This shaft takes 13 N m, reversing, from a bevel gear and gives it to three planets (24 teeth, module 0.8, 20 degrees, centres 19.2 mm out), one of which may carry half. From the crossing of the gearbox's axes: the bevel, 15 mm bore with a 5 × 5 × 12 key, sits from 15.5 to 28 and is clamped by a washer and an M4 × 12 screw; a 0.5 shim follows, then a 17 mm bearing to 40.5; the carrier's 23 mm opening begins at 47; the planets run from 56.6 to 69.4; and an 8 mm bearing, already fitted in the carrier, sits from 71.5 to 78.5. The carrier group is pushed over the shaft last; 1,500 are made a year.

A 19.2 mm centre distance with 24-tooth planets leaves 24 teeth for the sun. Half of 13 N m at 9.6 mm is about 680 N on a tooth, so shaft and teeth are one piece of 16MnCr5, case hardened.

The 20.8 mm teeth pass the 23 mm opening with 1.1 mm all round. They are 14 mm long and chamfered 0.5 at the ends, so they find the planets when the groups close. Behind them a 16.5 mm neck, below the tooth roots, lets the hob run out before the 21.5 mm shoulder that stops the bearing.

The shaft is hobbed and ground between the same two end centres, which keeps teeth and journals on one axis. The journals are 15.01 and 17.01 mm for a tight fit. The tip is 7.99 mm, because it must slide into its bearing unseen. The gear's end of the shaft stops 1 mm short of the gear's face, so the screw clamps the gear and not the shaft.

The model, in build123d:

```python
"""Sun shaft. Origin on the sun's back face."""

from math import acos, cos, hypot, pi, radians, sin, tan
from build123d import *

CUBE = 85
EDGE, BREAK = 0.5, 0.3  # chamfers
ADAPTER_L = 15
TAP_ROOM = 3  # drilled beyond each thread
SPIGOT_H = 2
LOOSE = 0.1
SHAFT_TIGHT = 0.01
KEY_TIGHT = 0.02
TIP_PLAY = 0.01
RELIEF_W, RELIEF_H = 1.3, 0.2  # undercut at ground shoulders
B6810 = (50, 65, 7)  # rear of the carrier, so that the planets lie between its bearings
B6203, B608 = (17, 40, 12), (8, 22, 7)  # sun shaft: behind the bevel, and at its tip in the carrier
B6202 = (15, 35, 11)
KEY_W = 5
KEY_IN_SHAFT = 3
GEAR_KEY_L = 12
MODULE, PRESSURE_ANGLE, DEDENDUM, BACKLASH = 0.8, 20, 1.25, 0.04
SUN_TEETH = 24
TOOTH_LEAD = 0.5  # chamfer on the ends of the teeth, which slide into mesh
WASHER_T = 0.5
SUN_SHOULDER_D, SUN_SHOULDER_L, SUN_NECK_D = 21.5, 3, 16.5  # the hob runs out over the neck
TIP_CENTRE_D, END_CENTRE_D = 3, 5  # the sun shaft is hobbed and ground between these centres
CARRIER_GAP = 14
POCKET_SUNK = 1.5
BEVEL_TOE = 15.5
BEVEL_BACK = 28
SHIM_T = 0.5
END_SCREW = 4
END_CORE = 3.3
END_TAP_L = 11
HALF = CUBE / 2
X_RING = ADAPTER_L
X_REAR = X_RING - SPIGOT_H - B6810[2]  # the rear bearing lies against the ring gear's spigot
X_SUN = X_REAR + B6810[2] + WASHER_T
X_CHEEK = X_SUN + CARRIER_GAP
X_TIP = X_CHEEK + POCKET_SUNK
BEVEL_BEARING = BEVEL_BACK + SHIM_T  # from the apex to the bearing behind each bevel gear
X_NOSE = BEVEL_BEARING - HALF
X_SHOULDER = X_NOSE + B6203[2]
SUN_W, SUN_SHOULDER, SUN_JOURNAL = CARRIER_GAP, X_SHOULDER - X_SUN, X_NOSE + EDGE - X_SUN
SUN_END = X_TIP + B608[2] - EDGE - X_SUN
SUN_SHANK_L = X_SUN + HALF - BEVEL_TOE - 1  # short of the gear's face, so that the end screw clamps with any shim
SUN_KEY_END = BEVEL_BACK - HALF - X_SUN


def broken(corners):
    """Corners (diameter, z) of a turned outline; a third number chamfers that corner."""
    points = []
    for k, (d, z, *size) in enumerate(corners):
        if not size:
            points.append((d, z))
            continue
        for d2, z2, *_ in (corners[k - 1], corners[(k + 1) % len(corners)]):
            share = size[0] / hypot((d2 - d) / 2, z2 - z)
            points.append((d + (d2 - d) * share, z + (z2 - z) * share))
    return points


def section(*corners):
    """Half section of a turned piece, to be revolved about Z."""
    with BuildSketch(Plane.XZ) as half:
        Polygon(*[(d / 2, z) for d, z in broken(corners)], align=None)
    return half.sketch


def band(d1, d2, z, width):
    """Half section of a groove or a plain ring."""
    return section((d1, z), (d2, z), (d2, z + width), (d1, z + width))


def centre(d, z, way):
    """Mouth and point of a 60 degree centre hole in the face at z."""
    return [(d, z), (0, z + way * d * cos(radians(30)))]


def relief(d, z):
    return band(d - 2 * RELIEF_H, d + 2 * RELIEF_H, z, RELIEF_W)


def key_seat(shaft_d, z, length, width=KEY_W - KEY_TIGHT):
    """Outline of a key on the floor of its keyway, on the +X side of a shaft."""
    with BuildSketch(Plane((shaft_d / 2 - KEY_IN_SHAFT, 0, z), x_dir=(0, 0, 1), z_dir=(1, 0, 0))) as seat:
        SlotOverall(length, width)
    return seat.sketch


def polar(r, angle):
    return r * cos(angle), r * sin(angle)


def flank(teeth, inner, outer, thinning, count=3):
    """Points (radius, angle from the tooth's middle) on an involute flank."""
    pitch = MODULE * teeth / 2
    base = pitch * cos(radians(PRESSURE_ANGLE))
    involute = lambda r: tan(acos(base / r)) - acos(base / r)
    start = max(inner, base)
    radii = [start + (outer - start) * (k / (count - 1)) ** 1.5 for k in range(count)]
    return [(r, (pi * MODULE / 2 - thinning) / (2 * pitch) + involute(pitch) - involute(r)) for r in radii]


def spur_outline(teeth):
    """An external gear with a tooth on +X and round roots."""
    pitch, step = MODULE * teeth / 2, 2 * pi / teeth
    root, side = pitch - DEDENDUM * MODULE, flank(teeth, 0, pitch + MODULE, BACKLASH / 2)
    with BuildSketch() as gear:
        with BuildLine():
            for k in range(teeth):
                rise, fall = ([polar(r, k * step + way * a) for r, a in side] for way in (-1, 1))
                ThreePointArc(*rise)
                ThreePointArc(rise[-1], polar(side[-1][0], k * step), fall[-1])
                ThreePointArc(*fall)
                ThreePointArc(fall[0], polar(root, (k + 0.5) * step), polar(side[0][0], (k + 1) * step - side[0][1]))
        make_face()
    return gear.sketch


def spur_gear(teeth, width):
    """Teeth with a lead-in at both ends."""
    blank = MODULE * (teeth + 2) + LOOSE
    with BuildPart() as gear:
        extrude(spur_outline(teeth), width)
        revolve(section((0, 0), (blank, 0, TOOTH_LEAD), (blank, width, TOOTH_LEAD), (0, width)), Axis.Z, mode=Mode.INTERSECT)
    return gear.part


def sun_diameters(stock=0):
    """Gear seat, journal and tip of the sun shaft, with so much stock."""
    return B6202[0] + SHAFT_TIGHT + stock, B6203[0] + SHAFT_TIGHT + stock, B608[0] - TIP_PLAY + stock


(shank, journal, tip), neck = sun_diameters(), SUN_SHOULDER + SUN_SHOULDER_L
with BuildPart() as shaft:
    add(spur_gear(SUN_TEETH, SUN_W))
    revolve(section(*centre(END_CENTRE_D, -SUN_SHANK_L, 1)[::-1], (shank, -SUN_SHANK_L, BREAK), (shank, SUN_JOURNAL), (journal, SUN_JOURNAL, BREAK),
                    (journal, SUN_SHOULDER), (SUN_SHOULDER_D, SUN_SHOULDER), (SUN_SHOULDER_D, neck), (SUN_NECK_D, neck), (SUN_NECK_D, SUN_W),
                    (tip, SUN_W), (tip, SUN_END, EDGE), *centre(TIP_CENTRE_D, SUN_END, -1)), Axis.Z)
    for groove in (relief(B6203[0], SUN_SHOULDER - RELIEF_W), relief(B608[0], SUN_W)):
        revolve(groove, Axis.Z, mode=Mode.SUBTRACT)
    extrude(key_seat(B6202[0], SUN_KEY_END - GEAR_KEY_L, 2 * GEAR_KEY_L), KEY_W, mode=Mode.SUBTRACT)  # open to the end
    with Locations(Plane.XY.offset(-SUN_SHANK_L).reverse()):
        CounterBoreHole(END_CORE / 2, END_SCREW / 2, END_TAP_L, END_TAP_L + TAP_ROOM)

result = shaft.part
```
